Where a servo's lead leaves the case, something must keep a 20 N tug and sharp bends away from the soldered cores, in outdoor use at 0 to 40 °C. The lead is three 1.2 mm cores side by side, threaded in before soldering; taking the lead's centre and the case's outer face as datum, it passes a 1.3 mm wall through an opening 5 mm wide and 2.8 high, open on one long side until the case is closed, and behind the wall is a pocket 8.6 wide and 1.6 deep whose floor is 2 mm from the lead's centre. The outside is free; 200,000 a year are needed.

A soft sleeve can grip and bend, so this is TPE, injection moulded and parted through the middle of the lead, with a slide for the cores' way.

The neck is 5 mm wide and 3.2 high. The cover squeezes it by 0.4 mm as it closes, which presses the rubber onto the cores. Their slot is 3.4 x 1.0 mm, 0.2 under the lead both ways, so it grips before that too. Whether the grip holds at 20 N has to be tested.

An inner flange, 8.4 x 3.8 mm and 0.8 thick, bears on the back of the wall and stops the sleeve from being pulled out. An outer one, 5.8 x 3.8 mm, stops it from being pushed in.

Outside, a tail narrows to 4.7 x 2.3 mm at 5.5 mm from the wall. It gets softer toward its end, so the lead bends in a curve and not at the wall's edge.

The model, in build123d:

```python
"""Strain relief. X = 0 is the outside of the case, and the lead runs along X."""

from build123d import *

WALL = 1.3
FIT = 0.06  # the neck is so much longer than the wall is thick
LEAD_IN = 0.3
CORE_D = 1.2
RELIEF_L, RELIEF_NECK, RELIEF_TIP, RELIEF_FLANGE = 5.5, (5, 2.8), (4.7, 2.3), (5.8, 3.8)
RELIEF_OUTER_T = 1.1
RELIEF_INNER, RELIEF_INNER_T, NECK_SQUEEZE, CORE_SQUEEZE = (8.4, 3.8), 0.8, 0.4, 0.2


def relief_bore(start, end):
    """The way of the three cores through the strain relief, which grips them."""
    with BuildPart() as bore:
        with BuildSketch(Plane.YZ.offset(start)):
            SlotOverall(3 * CORE_D - CORE_SQUEEZE, CORE_D - CORE_SQUEEZE)
        extrude(amount=end - start)
    return bore.part


inner, neck = -WALL - FIT, (RELIEF_NECK[0], RELIEF_NECK[1] + NECK_SQUEEZE)  # the cover squeezes the neck
with BuildPart() as relief:
    for start, length, size in ((inner - RELIEF_INNER_T, RELIEF_INNER_T, RELIEF_INNER), (inner, -inner, neck), (0, RELIEF_OUTER_T, RELIEF_FLANGE)):
        with BuildSketch(Plane.YZ.offset(start)):
            RectangleRounded(*size, 0.5)
        extrude(amount=length)
    fillet(relief.faces().sort_by(Axis.X)[-1].edges(), LEAD_IN)
    for x, size in ((RELIEF_OUTER_T, RELIEF_NECK), (RELIEF_L, RELIEF_TIP)):
        with BuildSketch(Plane.YZ.offset(x)):
            RectangleRounded(*size, 0.5)
    loft(ruled=True)
    add(relief_bore(inner - RELIEF_INNER_T, RELIEF_L), mode=Mode.SUBTRACT)

result = relief.part
```
